Please design the piece that holds a motor's rear ball bearing in its aluminium shield. Take the shield's flat front face as datum.

The bearing is 17 mm outside, and its outer ring stands 0.2 mm proud of that face, a little less or more with tolerance. The ring's flat end runs from 13.5 to 16.4 mm diameter. The inner ring, up to 9.5 mm diameter, turns and must stay free. Three M2 threads lie on a 22.4 mm circle, evenly spaced; their screws have 4 mm heads. The shield's face is 35 mm across. Potted windings begin 4.6 mm in front of it, but only 2.2 mm in front between two of the screws.

The shaft can pull forward with 58 N, and the ring must not creep or rattle. It works dry, inside the motor. We need 50,000 a year.

The job is to press on a ring that stands 0.2 mm proud, whatever the tolerance. A flat steel washer does this: the three screws pull it toward the shield, it bends over the step, and it stays sprung against the ring. A stepped or machined cap would need a closely held depth.

It is pierced and blanked from DC01 in one die stroke and zinc plated. The 14.6 mm bore overlaps the ring's flat end by 0.9 mm all round and stays 2.5 mm clear of the inner ring. The outside is 28.6 mm, which leaves 1.9 mm of metal beyond the 2.4 mm screw holes. At 1.21 mm thick it stays 0.8 mm clear of the windings even when it rests on the proud ring.

CAD program (CadQuery, mm):

```python
"""Bearing retainer."""

from math import cos, radians, sin
import cadquery as cq

M2 = 2
CLEARANCE = {M2: 2.4}
SHOULDER_D = 14.6
RETAINER_R = 11.2
RETAINER_T = 1.21
RETAINER_D = 28.6


def polar(r, angle):
    return r * cos(radians(angle)), r * sin(radians(angle))


RETAINER_SCREWS = [polar(RETAINER_R, 30 + 120 * k) for k in range(3)]


def make_ring(outside, bore, length):
    return cq.Workplane("XY").circle(outside / 2).circle(bore / 2).extrude(length)


retainer = (
    make_ring(RETAINER_D, SHOULDER_D, RETAINER_T)
    .pushPoints(RETAINER_SCREWS)
    .circle(CLEARANCE[M2] / 2)
    .cutThruAll()
)

result = retainer
```
